- Holds one pivot pin of a switchgear door. One bar lies below the door and one above it, so 60 mills a year take 120.
- Datum: the pivot's axis. The inner face of the hood's front wall, which the bar joins, is 10 mm in front of it.
- Door: 776 mm wide, with its hinged edge 14 mm from the axis. It weighs about 11 kg: 0.54 m² of 2 mm sheet and 2.5 kg of devices. The pivots are some 530 mm apart.
- Pins: 8 mm dowels, one driven in from below and one from above. They stand 9 mm out of the bar toward the door. The lower one must not drop out as the mill shakes.
- Folded uprights beside the door end on the bar. Their outer faces are 24 mm beyond the axis on the hinge side and 772 mm on the other. They reach 32 mm back from the wall.
- Height available: 14 mm, between the door opening and the floor or ceiling of the switchgear box.

The door hangs on two pins, and its weight pulls them sideways with about 76 N (11 kg × 9.81 × 0.374 m / 0.53 m). The 2 mm sheet of the hood would give a pin hardly any guidance. A 12 mm bar does, and still leaves 2 mm in the 14 mm of height.

The pin's hole is reamed to 7.97 mm. A nominal 8 mm dowel is then a press fit, so the lower one stays up although nothing supports it from below. The hole goes right through, because the pins are driven in from the far side of the bar.

The bar is 804 mm long and 40 mm wide. It passes the uprights by 4 mm at each end and by 8 mm at the back, which closes their ends and leaves a ledge for the weld.

I saw it from S235 flat bar. One reamed hole is the only machining, and the same piece fits below and above the door.

The model, in CadQuery:

```python
"""Pivot bar."""

import cadquery as cq

SHEET = 2
PIVOT_IN = 12
PIVOT_EDGE = 14
DOOR_BAR_W = 40
DOOR_BAR_T = 12
PIVOT_D = 8
PIVOT_SEAT = PIVOT_D - 0.03  # reamed undersize, so that the lower pin cannot shake out
SWITCH_DOOR_X = (782, 1558)


def width(pair):
    return pair[1] - pair[0]


def make_pivot_bar():
    return (
        cq.Workplane("XY")
        .moveTo(PIVOT_EDGE - width(SWITCH_DOOR_X) - 14, SHEET - PIVOT_IN)
        .rect(width(SWITCH_DOOR_X) + 28, DOOR_BAR_W, centered=False)
        .moveTo(0, 0)
        .circle(PIVOT_SEAT / 2)
        .extrude(DOOR_BAR_T)
    )


result = make_pivot_bar()
```
